A toy quadcopter's belly plate closes its foam body at z 15 and holds a 15 g battery pack, which a user pushes out aft with about 10 N (z from the floor, origin at the rotor centre, nose toward -y). Four 1.7 mm screws with 3.2 x 1.4 mm heads pass up at ±10.5, ±13 through a frame at z 16.5 into the top cover's posts; the frame has a hollow core 23 mm wide inside, 3.8 mm arms holding loose leads, a 1.9 mm eye at 13.5, -18 and, under it, two battery blades at x 3.9 and 6.4, y -16.7, that reach down to z 13; beside the arms, ducts of 23.7 mm radius round 0, ±47.5 and ±40, 0 stay clear. The pack, 25 x 42 mm about y 2.5, has its top at z 13.7, a 15.4 x 19 mm front hood up to z 16.2, a 4 mm wide ridge 0.9 high about y 5.25, and 5 mm side notches at y -8.5 and 13.5, with 1 mm ledges over grooves running aft; yearly need 200,000.

The pack must slide, hang and click, and the plate must leave the ducts open. One ABS injection moulding does this; ABS is stiff enough for a firm latch.

The 1.2 mm plate follows the ducts, with a tab under each arm to keep the leads in. Bosses rise to the frame at z 16.5, so the screws clamp plastic and not foam. Their heads sink above the plate's underside, clear of the pack.

Four claws, 3 mm long, stand 4 mm aft of the notches' final places. The pack rises past them and slides forward until its ledges rest on them.

A tongue 10 mm wide and about 11.7 mm long drops behind the ridge. Lifting it 0.8 mm takes 3 × 2,300 × 1.44 × 0.8 / 11.7³ = 5 N; at 45° with friction of 0.3 that is roughly 9 N of push.

A pin enters the eye. Turned round, the tray doesn't seat: its plate meets the battery blades under the frame.

CAD program (build123d, mm):

```python
"""Belly tray."""

import functools
import math
from build123d import *

PITCH_ARM, ROLL_ARM = 47.5, 40
ROTORS = {"nose": (0, -PITCH_ARM), "right": (-ROLL_ARM, 0), "tail": (0, PITCH_ARM), "left": (ROLL_ARM, 0)}
HEADING = {name: math.degrees(math.atan2(y, x)) for name, (x, y) in ROTORS.items()}
WALL = 1
PLATE = 1.2
PLAY = 0.1
SCREW_HEAD_D = 3.2
SCREW_CLEAR_D = 1.9
POST_X, POST_Y = 10.5, 13
POSTS = [(i * POST_X, j * POST_Y) for i in (-1, 1) for j in (-1, 1)]
BELLY_Z = 15
DUCT_R = 23.7
FRAME_Z = 16.5
CORE_W = 25
CORE_L = 39
LOBE_D = 5.2
CUP_LEAD = 0.3
CLOCK_AT = (13.5, -18)
CLOCK_PIN_D = 1.8
CLOCK_PIN_Z = 18.5
TRAY_Z = 13.8
TRAY_CORNERS = [(13, 26.5), (19.5, 13.5)]
TAB_W, TAB_L = 3.5, {"nose": 4.5, "right": 1.5, "tail": 4.5, "left": 1.5}
PLINTH_Z, PLINTH_REAR_Y, PLINTH_TOP, PLINTH_FOOT, PLINTH_R = 11.3, 19.5, (27.6, -19.9), (29.4, -22.8), 1  # width, y of the front
SEAT_Z, GUIDE_Z, GUIDE_Y, GUIDE_L = 15.4, 17.5, 7, 6
CLAW_OUT, CLAW_L, ENTRY = 1, 3, 0.4  # the pack hangs on four claws; lead-in of claws, plinth and lid
PACK_SLIDE, PACK_BACK = 4, 4.5  # the pack goes in this far aft of its place; its rear stop
TONGUE_W, TONGUE_ROOT_Y, TONGUE_WINDOW_Y, DETENT_Y = 10, 18, 11, 6.3  # spring tongue whose cross bar lies behind a ridge on the pack
DETENT_W = 4
DETENT_LAND = 0.4
PACK_W = 25
PACK_L = 42
PACK_Y = 2.5
PACK_R = 1.2
PACK_PLAY = 0.2  # on each side, in the tray
PACK_FRONT_Y = PACK_Y - PACK_L / 2
LID_TOP_Z = TRAY_Z - PLAY
LID_Z = LID_TOP_Z - WALL
NOTCH_YS = (PACK_Y - 11, PACK_Y + 11)
HOOD_W = 15.4
HOOD_L = 19
STANDING = (Align.CENTER, Align.CENTER, Align.MIN)


def level(z):
    return Plane.XY.offset(z)


def turned(name, along, across, z):
    """A point given along and across one rotor's arm, from the middle of the craft."""
    c, s = math.cos(math.radians(HEADING[name])), math.sin(math.radians(HEADING[name]))
    return round(along * c - across * s, 3), round(along * s + across * c, 3), z


def reach(name):
    return math.hypot(*ROTORS[name])


def plinth_outline(z, width, front):
    with BuildSketch(level(z)) as outline:
        with Locations((0, front)):
            RectangleRounded(width, PLINTH_REAR_Y - front, PLINTH_R, align=(Align.CENTER, Align.MIN))
    return outline.sketch


def make_plinth_groove():
    """Cores out the plinth's sloping front from above."""
    inner = PACK_FRONT_Y - PACK_PLAY - WALL
    with BuildPart() as groove:
        with BuildSketch(Plane.YZ):
            Polygon((inner, BELLY_Z), (PLINTH_FOOT[1] + WALL, BELLY_Z), (PLINTH_FOOT[1] + WALL + PLAY, TRAY_Z + 3 * PLAY), (inner - PLAY, PLINTH_Z + 1.5 * WALL), align=None)
        extrude(amount=PACK_W / 2 - WALL, both=True)
    return groove.part


def bay_mouth(z, grow):
    """The room for the pack in the plinth, whose front wall is its stop."""
    with BuildSketch(level(z)) as outline:
        with Locations((0, PACK_FRONT_Y - grow)):
            RectangleRounded(PACK_W + 2 * (PACK_PLAY + grow), PACK_L, PACK_R + grow, align=(Align.CENTER, Align.MIN))
    return outline.sketch


CLAW_PLACES = [(side * (PACK_W / 2 + PACK_PLAY), y + PACK_SLIDE) for y in NOTCH_YS for side in (1, -1)]


def make_claw():
    """One ledge in the plinth. Its rear ramp lifts the pack as this slides forward."""
    with BuildPart() as claw:
        with BuildSketch(Plane.YZ) as side:
            with Locations((0, PLINTH_Z)):
                Rectangle(CLAW_L, LID_Z - PLINTH_Z, align=(Align.CENTER, Align.MIN))
            chamfer([v for v in side.vertices() if v.X > 0 or v.Y < LID_Z - PLAY], ENTRY)
        extrude(amount=CLAW_OUT, both=True)
    return claw.part


def make_claw_windows():
    """The openings in the tray's plate over the claws."""
    low = LID_Z - ENTRY - PLAY
    with BuildPart() as windows:
        with Locations(*[(x - math.copysign(CLAW_OUT / 2, x), y, low) for x, y in CLAW_PLACES]):
            Box(CLAW_OUT + 2 * PLAY, CLAW_L + 2 * PLAY, BELLY_Z - low, align=STANDING)
    return windows.part


@functools.cache
def make_tray():
    claw, windows = make_claw(), make_claw_windows()
    half = TRAY_CORNERS + [(x, -y) for x, y in TRAY_CORNERS[::-1]]
    with BuildPart() as tray:
        # Plate that follows the ducts, with a tab under each arm
        with BuildSketch(level(TRAY_Z)):
            Polygon(*(half + [(-x, -y) for x, y in half])[::-1], align=None)
            with Locations(*ROTORS.values()):
                Circle(DUCT_R + PLAY, mode=Mode.SUBTRACT)
            for name in ROTORS:
                Rectangle(reach(name) - DUCT_R + TAB_L[name], TAB_W, align=(Align.MIN, Align.CENTER), rotation=HEADING[name])
        extrude(amount=BELLY_Z - TRAY_Z)
        # Ribs that keep the leads in the arms, one that backs the tongue's root, and guides inside the frame's walls
        with BuildSketch(level(BELLY_Z)):
            for name in ROTORS:
                with Locations(Location(turned(name, reach(name) - DUCT_R + TAB_L[name], 0, 0), HEADING[name])):
                    Rectangle(PLATE, TAB_W, align=(Align.MAX, Align.CENTER))
            with Locations((0, CORE_L / 2)):
                Rectangle(HOOD_W, PLATE, align=(Align.CENTER, Align.MAX))
        extrude(amount=FRAME_Z - BELLY_Z)
        with BuildSketch(level(BELLY_Z)):
            with GridLocations(CORE_W - 2 * WALL - PLATE - 2 * PLAY, 2 * GUIDE_Y, 2, 2):
                Rectangle(PLATE, GUIDE_L)
        extrude(amount=GUIDE_Z - BELLY_Z)
        chamfer(tray.edges().group_by(Axis.Z)[-1].filter_by(Axis.Y), CUP_LEAD)
        # Clocking pin
        with Locations((*CLOCK_AT, BELLY_Z)):
            Cylinder(CLOCK_PIN_D / 2, CLOCK_PIN_Z - BELLY_Z, align=STANDING)
        chamfer(tray.edges().group_by(Axis.Z)[-1], CUP_LEAD)
        # Plinth round the battery bay, flared at its mouth and open to the rear, and the claws in it
        loft([plinth_outline(TRAY_Z, *PLINTH_FOOT), plinth_outline(PLINTH_Z, *PLINTH_TOP)])
        loft([bay_mouth(TRAY_Z, 0), bay_mouth(PLINTH_Z + ENTRY, PLAY / 2), bay_mouth(PLINTH_Z, ENTRY)], ruled=True, mode=Mode.SUBTRACT)
        add(make_plinth_groove(), mode=Mode.SUBTRACT)
        add(windows, mode=Mode.SUBTRACT)
        with Locations(*CLAW_PLACES):
            add(claw)
        # Screw bosses, their heads sunk above the pack
        with Locations(*[(x, y, BELLY_Z) for x, y in POSTS]):
            Cylinder(LOBE_D / 2 + PLAY / 2, FRAME_Z - BELLY_Z, align=STANDING)
        with Locations(*[Location((x, y, TRAY_Z), (180, 0, 0)) for x, y in POSTS]):
            Cylinder(SCREW_HEAD_D / 2 + PLAY, SEAT_Z - TRAY_Z, align=(Align.CENTER, Align.CENTER, Align.MAX), mode=Mode.SUBTRACT)
            Cylinder(SCREW_CLEAR_D / 2, FRAME_Z - TRAY_Z, align=(Align.CENTER, Align.CENTER, Align.MAX), mode=Mode.SUBTRACT)
        # The opening in which the pack's hood slides, and the slits and window of the detent's tongue
        with BuildSketch(level(TRAY_Z)):
            with Locations((0, PACK_FRONT_Y)):
                RectangleRounded(HOOD_W + 2 * PACK_PLAY, HOOD_L + PACK_BACK, WALL / 2, align=(Align.CENTER, Align.MIN))
                Rectangle(TONGUE_W + WALL, DETENT_Y - WALL - PACK_FRONT_Y, align=(Align.CENTER, Align.MIN))
            with Locations(*[(side * (TONGUE_W + WALL) / 2, TONGUE_ROOT_Y / 2) for side in (1, -1)]):
                SlotOverall(TONGUE_ROOT_Y, WALL, rotation=90)
            with Locations((0, DETENT_Y + WALL)):
                Rectangle(DETENT_W + 4 * PACK_PLAY, TONGUE_WINDOW_Y - DETENT_Y - WALL, align=(Align.CENTER, Align.MIN))
        extrude(amount=BELLY_Z - TRAY_Z, mode=Mode.SUBTRACT)
        # Ramps on both sides of the tongue's cross bar
        with BuildSketch(Plane.YZ):
            for way in (1, -1):
                land, end = DETENT_Y + way * DETENT_LAND / 2, DETENT_Y + way * WALL
                Polygon(*[(land, TRAY_Z), (end, TRAY_Z), (end, TRAY_Z + WALL - DETENT_LAND / 2)][::way], align=None)
        extrude(amount=DETENT_W / 2 + 2 * PACK_PLAY, both=True, mode=Mode.SUBTRACT)
    return tray.part


result = make_tray()
```
